- Gives the fingers a smooth underside on a mower's metal carrying handle.
- Datum: the handle's underside at mid-length.
- Handle: 17.1 mm wide at its underside, which is an arc of 294 mm radius, highest in the middle. The feet start 67 mm to either side.
- A rib stands 1.2 mm down from that underside, 11 mm wide and reaching 62 mm each way.
- The handle senses touch, so its top and sides must stay bare.
- Shell below: 43 mm from the handle in the middle, but only 16 mm from it at 40 mm to either side. Finger room is scarce.
- Load: 155 N, from a one-handed snatch.
- Sun, rain, sweat. Two a mower, 6,000 a year.

Finger room decides the thickness. The strip is only 2.5 mm thick, which leaves about 41 mm under the middle. It is moulded in ASA because it lives in the sun.

It follows the handle's arc. At 18 mm wide it stands about 0.4 mm proud on each side, so no metal edge meets the fingers, and the handle's sides stay bare for sensing. The two lower edges are rounded to 1.2 mm.

A pocket in the upper face takes the handle's rib with 0.2 mm of play. The rib locates the strip both ways while the glue sets. Over the rib 1.1 mm of plastic is left, and beside it the strip meets the handle over 2.8 mm on each side, which carries the glue. That is enough, since the hand presses the strip against the handle: 155 N over 18 x 60 mm is 0.14 MPa.

The strip is about 133 mm long and ends just short of the feet, so it drops in without fitting.

CAD program (CadQuery, mm):

```python
"""Grip. x runs along the handle and z points up; the handle's underside at mid-length is at x = 0, y = 0, z = 194."""

import math
import cadquery as cq

HANDLE_TOP = 199
HANDLE_R = 299
HANDLE_T = 5
HANDLE_W = 18
HANDLE_SEAT = 182
GRIP_END, GRIP_T = 67, 2.5
KEEL_W, KEEL_H, KEEL_END = 11, 1.2, 63  # under the handle, inside the grip


def lean(height, degrees):
    return height * math.tan(math.radians(degrees))


def tray(length, width, corner, z0, z1, draft):
    """A round-cornered solid that has these sizes at z0 and narrows toward z1 by the draft."""
    less = lean(abs(z1 - z0), draft)
    start = cq.Sketch().rect(length, width).vertices().fillet(corner)
    end = cq.Sketch().rect(length - 2 * less, width - 2 * less).vertices().fillet(corner - less)
    return (
        cq.Workplane("XY")
        .placeSketch(
            start.moved(cq.Location(cq.Vector(0, 0, z0))),
            end.moved(cq.Location(cq.Vector(0, 0, z1))),
        )
        .loft(ruled=True)
    )


def bow(outline, corner, half):
    """The handle's arc, swept from an outline of (y, depth under the handle's top), to x = half each way.

    The outline's lowest corners are rounded.
    """
    centre, turn = HANDLE_TOP - HANDLE_R, math.degrees(math.asin(half / HANDLE_R))
    points = [(y, HANDLE_TOP - depth) for y, depth in outline]
    section = cq.Sketch().polygon(points + points[:1]).vertices("<Y").fillet(corner)
    return (
        cq.Workplane("YZ")
        .placeSketch(section)
        .revolve(2 * turn, (0, centre, 0), (1, centre, 0))
        .rotate((0, 0, centre), (0, 1, centre), -turn)
    )


def keel(play):
    """The rib under the handle, which stiffens it and locates the grip."""
    w, end, low = KEEL_W / 2 + play, KEEL_END + play, HANDLE_T + KEEL_H + play
    rib = bow([(-w - 0.2, HANDLE_T - 1), (w + 0.2, HANDLE_T - 1), (w - 0.2, low), (0.2 - w, low)], 0.5, GRIP_END)
    return rib.intersect(tray(2 * end, 2 * HANDLE_W, 3, HANDLE_TOP, HANDLE_SEAT, 5))


w = HANDLE_W / 2
grip = (
    bow(
        [(-w, HANDLE_T), (w, HANDLE_T), (w - 0.08, HANDLE_T + GRIP_T), (0.08 - w, HANDLE_T + GRIP_T)],
        1.2,
        GRIP_END + 6,
    )
    .intersect(tray(2 * (GRIP_END - 0.3), 2 * (w + 3), 1, HANDLE_SEAT, HANDLE_TOP, 3))
    .cut(keel(0.2))
)

result = grip
```
